Three shafts run one inside another through a robot's forearm, and yours is the middle one. Zero is its rear end.

- 0 to 17 mm: a gear with a 34 mm bore and a 6 mm keyway.
- 19 to 31 mm: needle rollers of 35 mm bore run directly on it.
- 31 to 807 mm: the outer tube, with a 40 mm bore.
- Inside: a 22 mm shaft, which at 818 to 834 mm is carried by a needle bearing 26 mm outside and 16 mm long.
- From 808 mm: a sliding coupling, 43 mm outside, with an involute spline of module 0.8 and 41 teeth. It must engage up to 835 mm.

Torque peaks at 54 N m, speed at 2,100 rpm. Make 3,000 a year.

Between a 22 mm shaft and a 40 mm bore there are 9 mm a side. I use drawn 42CrMo4 tube, 38 mm outside and 24 mm inside, which leaves 1 mm of air on both faces. Only the ends are machined.

At the rear, a 34.04 mm seat with a key takes the gear by press fit. Next comes a 34.99 mm track, hardened and ground for the rollers. At the front the bore opens to 25.98 mm, to hold the needle bearing. Outside it is the 16 mm spline, behind a 30 mm neck into which the hob runs out and over which the coupling slides.

The neck is the weak place. Where the bearing's bore reaches under it the wall is 2 mm, and 54 N m gives 23 MPa. Over its length the tube twists 0.19°. Its first whirling speed is near 8,000 rpm, well clear of 2,100.

The part in CadQuery (millimetres):

```python
"""J5 drive tube."""

import math
import cadquery as cq

LEAD_IN = 0.5
TIGHT = 0.02
SNUG = 0.01
KEY_6 = (6, 6, 14)
KEY_SUNK = 3
J5_SPLINE = (0.8, 41)  # module, teeth
LENGTH = 835
SPLINE_RUN = 16
SPLINE_THIN = 0.02


def flank(module, teeth, backlash, count, addendum=1, dedendum=1.25):
    """(radius, half angle) up an involute flank of 20 degrees."""
    pitch = module * teeth / 2
    base, root, tip = pitch * math.cos(math.radians(20)), pitch - dedendum * module, pitch + addendum * module
    roll = lambda r: math.sqrt(max(r / base, 1) ** 2 - 1) - math.acos(min(base / r, 1))
    low = max(base, root)
    return [(r, (math.pi * module - 2 * backlash) / 4 / pitch + roll(pitch) - roll(r)) for r in [root] + [low + (tip - low) * k / (count - 1) for k in range(count)]]


def polar(r, angle):
    return (r * math.cos(angle), r * math.sin(angle))


def toothed(sketch, module, teeth, backlash):
    """Draws the outline of the spline's teeth on a workplane."""
    (root, foot), *rise = flank(module, teeth, backlash, 3)
    for k in range(teeth):
        middle = 2 * math.pi * k / teeth
        start = polar(root, middle - foot)
        up = [polar(r, middle - a) for r, a in rise]
        down = [polar(r, middle + a) for r, a in rise[::-1]]
        sketch = sketch.lineTo(*start) if k else sketch.moveTo(*start)
        sketch = (
            sketch.lineTo(*up[0]).threePointArc(up[1], up[2])
            .lineTo(*down[0]).threePointArc(down[1], down[2])
            .lineTo(*polar(root, middle + foot))
        )
    return sketch.close()


module, teeth = J5_SPLINE
seat = 34 / 2 + TIGHT
land = (35 - SNUG) / 2
body = 38 / 2
neck = 30 / 2
tip = module * (teeth + 2) / 2
bore = 24 / 2
socket = (26 - TIGHT) / 2

# Corners (r, z), up the outside and back down the bore
corners = [
    (seat - LEAD_IN, 0), (seat, LEAD_IN), (seat, 17),
    (land, 17), (land, 34),
    (body - LEAD_IN, 34), (body, 34 + LEAD_IN), (body, 808 - LEAD_IN), (body - LEAD_IN, 808),
    (neck, 808), (neck, LENGTH - SPLINE_RUN),
    (tip - LEAD_IN, LENGTH - SPLINE_RUN), (tip, LENGTH - SPLINE_RUN + LEAD_IN),
    (tip, LENGTH - LEAD_IN), (tip - LEAD_IN, LENGTH),
    (socket + LEAD_IN, LENGTH), (socket, LENGTH - LEAD_IN), (socket, 818),
    (bore + LEAD_IN, 818), (bore, 818 - LEAD_IN), (bore, LEAD_IN), (bore + LEAD_IN, 0),
]
tube = cq.Workplane("XZ").polyline(corners).close().revolve(360, (0, 0, 0), (0, 1, 0))

# Key seat
width, height, run = KEY_6
key = (
    cq.Workplane(cq.Plane(origin=(34 / 2 - KEY_SUNK, 0, 8.5), xDir=(0, 0, 1), normal=(1, 0, 0)))
    .slot2D(run, width)
    .extrude(height)
)

# Spline
gaps = toothed(
    cq.Workplane("XY", origin=(0, 0, LENGTH - SPLINE_RUN)).circle(module * (teeth + 4) / 2),
    module, teeth, SPLINE_THIN,
).extrude(SPLINE_RUN)

result = tube.cut(key).cut(gaps)
```
